- Joins a robot's J4 reducer to its cast forearm, and passes the torch cable and five leads through its middle.
- Datum: the reducer's output face, z=0, with a 130 mm rim to centre on, eight M6 threads on a 117 circle, and a 6 mm pin on that circle.
- Forearm: face at z=195, with an 88 mm register 4 mm deep, six M8 threads on a 70 circle, and a 6 mm pin 35 mm off the axis.
- The opening at the forearm must be 52 mm.
- J4 is zeroed by gauge pins, one in the elbow and one in this tube: a 4 mm reamed hole, 7 mm deep, in the rim's side at z=10, opposite the reducer's pin.
- The forearm goes on first, so the reducer's screws have to be reached from outside.
- Load: 180 N m of bending at rest, three times that in a hard stop; 200 N m of torque.
- Its weight hangs on the elbow. 200 a year.

Everything here is round and concentric, so the tube is turned and bored from 6061, then fluted and drilled.

A 140 mm rim fits over the reducer's 130 mm, and an 87.96 mm spigot enters the forearm. Between them the tube tapers to 100 mm outside, over a straight 86 mm bore. That 7 mm wall has 44,500 mm³ against bending, so 540 N m in a hard stop gives 12 MPa.

The front end keeps an 18 mm wall round the 52 mm opening. The M8 heads sit inside the bore and are tightened through the open rear end. Their holes are 9.5 mm, since the spigot centres the joint.

The reducer's M6 screws come last. Eight 15 mm flutes run down the cone and 21 mm into the 41 mm thick flange, which leaves 20 mm under the heads, and a ball-end driver reaches the heads along them. A reamed 6 mm hole at each end takes the pin that sets the angle.

The part in OpenSCAD (millimetres):

```openscad
// Forearm tube.

$fn = 192;
eps = 0.01;

PLAY = 0.04;  // on the diameter of a pilot; it comes off the spigot
LEAD_IN = 0.5;
// each arm axis is zeroed by gauge pins in two reamed holes, one in each link, which lie in line at zero
ZERO_D = 4;
ZERO_DEPTH = 7;
FOREARM = 1067;

// output of the J4 reducer: hollow strain wave reducer, size 40, 50:1
OUT_D = 130;
OUT_H = 30;
OUT_CIRCLE = 117;
OUT_COUNT = 8;
OUT_CLEAR = 6.6;  // M6

ELBOW_FRONT = -230;
TUBE_AT = ELBOW_FRONT - OUT_H;
FORK_REAR = 612;
TUBE_L = FOREARM - FORK_REAR + TUBE_AT;
TUBE_RIM = 70;
TUBE_NECK = 50;
TUBE_CONE = 125;
TUBE_BORE = 86;
TUBE_WALL = 18;
TUBE_SPIGOT = 88;
TUBE_CIRCLE = 70;
TUBE_COUNT = 6;
TUBE_HOLE = 9.5;  // wide for M8, as the spigot centres the tube and the fork is tapped in a jig
// diamond pins that clock the tube at both ends
J4_PIN = [OUT_CIRCLE / 2, 0];
TUBE_PIN = [0, 35];
PASSAGE = 52;

TUBE_END = TUBE_L + 4;
TUBE_SEAT = 20;

// Evenly spaced spots on a bolt circle.
module ring(circle, count, start = 0) {
    for (k = [0 : count - 1])
        rotate(start + 360 * k / count)
            translate([circle / 2, 0, 0])
                children();
}

// A reamed hole down from z = 0, with the deeper, pointed pilot drilling below it.
module reamed(d, depth) {
    drill = d - 0.2;
    deep = depth + 0.5;
    rotate_extrude()
        polygon([
            [0, eps], [d / 2, eps], [d / 2, -depth], [drill / 2, -depth],
            [drill / 2, -deep], [0, -deep - 0.3 * drill]
        ]);
}

// The turned piece, from its half section.
module forearm_tube() {
    spigot = (TUBE_SPIGOT - PLAY) / 2;
    shoulder = TUBE_L - 0.3;
    out = OUT_D / 2;
    bore = TUBE_BORE / 2;
    passage = PASSAGE / 2;
    wall = TUBE_END - TUBE_WALL;

    outside = [
        [TUBE_RIM - 1, -3], [TUBE_RIM, -2],
        [TUBE_RIM, TUBE_SEAT], [TUBE_RIM - 2, 40],
        [TUBE_RIM - 3, 41], [TUBE_RIM - 10, 41],
        [TUBE_NECK, TUBE_CONE],
        [TUBE_NECK, shoulder - LEAD_IN], [TUBE_NECK - LEAD_IN, shoulder],
        [spigot, shoulder],
        [spigot, TUBE_END - LEAD_IN], [spigot - LEAD_IN, TUBE_END]
    ];
    // from the fork end back to the reducer
    inside = [
        [passage + LEAD_IN, TUBE_END], [passage, TUBE_END - LEAD_IN],
        [passage, wall + LEAD_IN], [passage + LEAD_IN, wall],
        [bore, wall],
        [bore, LEAD_IN], [bore + LEAD_IN, 0],
        [out, 0],
        [out, -3 + LEAD_IN], [out + LEAD_IN, -3]
    ];
    rotate_extrude()
        polygon(concat(outside, inside));
}

difference() {
    forearm_tube();

    // output bolts of the reducer, with room for their heads
    ring(OUT_CIRCLE, OUT_COUNT, 180 / OUT_COUNT) {
        translate([0, 0, TUBE_SEAT])
            cylinder(d = 15, h = TUBE_CONE - TUBE_SEAT);
        translate([0, 0, -eps])
            cylinder(d = OUT_CLEAR, h = TUBE_SEAT + 1 + eps);
    }

    // fork bolts
    ring(TUBE_CIRCLE, TUBE_COUNT)
        translate([0, 0, TUBE_END - TUBE_WALL - 1])
            cylinder(d = TUBE_HOLE, h = TUBE_WALL + 1 + eps);

    // clocking pins
    translate(J4_PIN)
        rotate([180, 0, 0])
            reamed(6, 9);
    translate([TUBE_PIN[0], TUBE_PIN[1], TUBE_END])
        reamed(6, 8);

    // zero hole
    translate([-TUBE_RIM, 0, TUBE_SEAT / 2])
        rotate([0, -90, 0])
            reamed(ZERO_D, ZERO_DEPTH);
}
```
